Hot water rains through 180 ml of coarse coffee, mostly over 1 mm in grain, and this part holds the grounds while the brew drips out below. It hangs on a central guide tube, 10 mm outside, whose fixing point lies 115 mm above the pot's base; the tube's flared end reaches 1.5 mm below that point and is 12 mm wide. Water stands 103 mm high and must not touch the grounds. A loose cover with a 92 mm bore caps the rim and dips 3 mm inside it; the cover's seat must stay below 152 mm. The whole passes a 98.7 mm mouth, and users stand it on a table to fill it. Wet, it weighs about 3 N. Annual quantity: 50,000.

A cup 90 mm across and 38 mm deep fits the cover with 1 mm a side and holds about 210 ml beneath it, enough for the grounds. The floor lies at 113 mm, 10 mm above the water.

The centre is raised 2 mm to meet the tube's fixing point. The tube's flare sits inside that recess, so the basket stands flat on a table.

It is 0.6 mm aluminium 3003, drawn in two steps with a 4 mm corner. Six radial ribs, 1 mm high, stiffen the thin floor.

The floor has 198 holes of 1 mm in the fields between the ribs, small enough to hold most of the grounds. They total 156 mm². All are punched after drawing, so that they keep their size. Polishing takes off the burrs, since the thin cup is too limp to tumble.

CAD program (FreeCAD, mm):

```python
"""Basket; z = 0 is the underside of its floor, 113 mm above the pot's base."""

import math
import FreeCAD as App
import Part
from FreeCAD import Vector

ALU = 0.6
SLEEVE_D = 10
SWAGE_PLAY = 0.1
BASKET_R = 45
BASKET_H = 38
BASKET_CORNER = 4
BOSS_R, BOSS_H, BOSS_FOOT_R, BOSS_FILLET = 8, 2, 12, 3  # raised seat in the basket's floor
RIBS, RIB_AT, RIB_L, RIB_W, RIB_H, RIB_TAPER = 6, 26.5, 23, 6, 1, 60  # stiffen the floor
SIEVE_D, SIEVE_PITCH = 1, 3.5  # holds coarse grounds
SIEVE_ROWS = {17: 3, 21: 4, 25: 5, 29: 6, 33: 7, 37: 8}  # radius: holes between two ribs
SIEVE_ANGLES = [(r, (rib + 0.5) * 2 * math.pi / RIBS + (k - (n - 1) / 2) * SIEVE_PITCH / r)
                for r, n in SIEVE_ROWS.items() for rib in range(RIBS) for k in range(n)]
SIEVE_HOLES = [(r * math.cos(a), r * math.sin(a)) for r, a in SIEVE_ANGLES]

Z_AXIS = Vector(0, 0, 1)


def rounded_line(points, radii):
    """Edges of the line through the points, its corners rounded."""
    edges = []
    start = points[0]
    for before, corner, after, radius in zip(points, points[1:], points[2:], radii):
        back = (before - corner).normalize()
        ahead = (after - corner).normalize()
        half = back.getAngle(ahead) / 2
        arc_start = corner + back * (radius / math.tan(half))
        arc_end = corner + ahead * (radius / math.tan(half))
        arc_middle = corner + (back + ahead).normalize() * (radius / math.sin(half) - radius)
        edges.append(Part.LineSegment(start, arc_start).toShape())
        edges.append(Part.Arc(arc_start, arc_middle, arc_end).toShape())
        start = arc_end
    edges.append(Part.LineSegment(start, points[-1]).toShape())
    return edges


def basket_section():
    """The sheet's section, in radius and height."""
    slope = math.atan2(BOSS_H, BOSS_FOOT_R - BOSS_R)
    shift = ALU * math.tan(slope / 2)  # keeps the sheet's thickness on the boss's flank
    outside = [(0, BOSS_H), (BOSS_R, BOSS_H), (BOSS_FOOT_R, 0), (BASKET_R, 0), (BASKET_R, BASKET_H)]
    inside = [(0, BOSS_H + ALU), (BOSS_R + shift, BOSS_H + ALU), (BOSS_FOOT_R + shift, ALU),
              (BASKET_R - ALU, ALU), (BASKET_R - ALU, BASKET_H)]
    outside_radii = (BOSS_FILLET, BOSS_FILLET, BASKET_CORNER)
    inside_radii = (BOSS_FILLET + ALU, BOSS_FILLET - ALU, BASKET_CORNER - ALU)

    outside = [Vector(r, 0, z) for r, z in outside]
    inside = [Vector(r, 0, z) for r, z in inside]
    edges = rounded_line(outside, outside_radii)
    edges.append(Part.LineSegment(outside[-1], inside[-1]).toShape())
    edges += rounded_line(inside[::-1], inside_radii[::-1])
    edges.append(Part.LineSegment(inside[0], outside[0]).toShape())
    return Part.Face(Part.Wire(edges))


def ribs(level):
    foot = RIB_W / 2
    crest = foot - RIB_H * math.tan(math.radians(RIB_TAPER))
    straight = RIB_L - RIB_W
    start = RIB_AT - straight / 2

    profile = Part.makePolygon([
        Vector(start, -foot, level),
        Vector(start, foot, level),
        Vector(start, crest, level + RIB_H),
        Vector(start, -crest, level + RIB_H),
        Vector(start, -foot, level),
    ])
    bar = Part.Face(profile).extrude(Vector(straight, 0, 0))
    half_cone = Part.makeCone(foot, crest, RIB_H, Vector(0, 0, level), Z_AXIS, 180)
    inner_end = half_cone.rotated(Vector(), Z_AXIS, 90).translated(Vector(start, 0, 0))
    outer_end = half_cone.rotated(Vector(), Z_AXIS, -90).translated(Vector(start + straight, 0, 0))
    rib = bar.multiFuse([inner_end, outer_end]).removeSplitter()
    return Part.makeCompound([rib.rotated(Vector(), Z_AXIS, i * 360 / RIBS) for i in range(RIBS)])


def basket_form():
    basket = basket_section().revolve(Vector(), Z_AXIS, 360)
    return basket.fuse(ribs(ALU)).cut(ribs(0))


form = basket_form()
centre_d = SLEEVE_D + SWAGE_PLAY

centre_hole = Part.makeCylinder(centre_d / 2, BASKET_H)
sieve = Part.makeCompound([Part.makeCylinder(SIEVE_D / 2, 3 * ALU, Vector(x, y, -ALU))
                           for x, y in SIEVE_HOLES])

result = form.cut(centre_hole).cut(sieve)
Part.show(result)
```
